Clamp posts are bolted to the side of a fixture table, through one of the two middle 16 mm bores of the upper row. Behind the table's side plate, something has to take the bolt where no spanner reaches.
- Side plate: 12 mm thick. The bore's axis is 10.5 mm below the underside of the table's top. The next bores are 50 mm away, sideways and down.
- Post: 12 mm thick, outside.
- Bolt: M10 x 35, tightened from outside to about 15 kN.
- The part is held in place by hand from below the table, and moved whenever the set-up changes.
- Oil and welding dust.
- 600 a year.

An ordinary M10 nut is 16 mm across its flats, so only its corners would bear round the bore. It would also turn with the bolt. A plain block solves both, sawn from C45 flat bar and tapped in a jig.

It is 40 mm long, 20 mm high and 10 mm thick. Half its height is 10 mm, so it slips under the table's top with 0.5 mm to spare. When the bolt tries to turn it, a corner meets the top after about 1.5°, and it holds itself.

Round the bore it bears on 40 × 20 − 202 = 598 mm², so 15 kN gives 25 MPa on the side plate. At 40 mm long it still leaves room for a second one in the next bore.

The bolt has 35 − 12 − 12 = 11 mm left behind the side plate. A 10 mm block uses its whole thread and lets 1 mm through. Tumbling takes off the sharp edges, since it is handled often.

The part in CadQuery (millimetres):

```python
"""Post nut."""

import cadquery as cq

POST_NUT = (40, 20, 10)  # it bridges the bore, and the table's top keeps it from turning
POST_NUT_TAP = 10

result = (
    cq.Workplane("XY")
    .box(*POST_NUT, centered=(True, True, False))
    .faces(">Z")
    .workplane()
    .hole(POST_NUT_TAP)
)
```
